A track wheel sits on a fixed 20 mm axle between two fork arms whose inner faces are 130 mm apart, and a spacer on each side has to fill the gap between the arm and the wheel's bearing. The bearings' inner rings, 20 mm in the bore and 28.6 mm outside, measure 112 mm over their outer faces, and the axle's nuts clamp arms, spacers and inner rings into one stack while the outer rings and seals turn freely. It works in mud and rain, and 800 pieces are needed a year.

Two equal gaps remain: (130 - 112) / 2 = 9 mm, which is the length. The spacer may press only on the inner ring, so its outside must stay under 28.6 mm. Three-quarter-inch steel pipe with a 3.2 mm wall is 26.9 mm across and 20.5 mm in the bore, so I face it to length on the lathe. A pipe's wall may run 10% thick, which leaves only 26.9 - 2 x 3.52 = 19.9 mm, and welded pipe has a bead inside, so I also run a 20.5 mm drill through the bore. Then it slides over the axle without a fit to hold.

Both ends get 0.5 mm chamfers, which keep burrs away from the bearing. They leave a flat ring from 21.5 to 25.9 mm, or 164 mm2. The inner ring has a 1 mm corner of its own at the bore, so against the bearing only the part from 22 mm outward bears, or 147 mm2. Every 10 kN of clamping gives 68 MPa there, so mild steel at 235 MPa stands 34 kN. The nuts must therefore be drawn up to a set torque, well under what an M20 thread can take.

The two end faces matter most, because they set the bearing square. Zinc plating protects the piece and adds only hundredths to its length.

The model, in OpenSCAD:

```openscad
// Idler spacer.

$fn = 96;

IDLER_W = 112;
FORK_W = 150;
FORK_T = 10;
FORK_GAP = FORK_W - 2 * FORK_T;
SPACER_D = 26.9;  // 3/4 inch pipe
SPACER_BORE = 20.5;
SPACER_EDGE = 0.5;
SPACER_L = (FORK_GAP - IDLER_W) / 2;

module spacer(d, bore, length, edge) {
    rotate_extrude()
        polygon([
            [bore / 2 + edge, 0],
            [d / 2 - edge, 0],
            [d / 2, edge],
            [d / 2, length - edge],
            [d / 2 - edge, length],
            [bore / 2 + edge, length],
            [bore / 2, length - edge],
            [bore / 2, edge]
        ]);
}

spacer(SPACER_D, SPACER_BORE, SPACER_L, SPACER_EDGE);
```
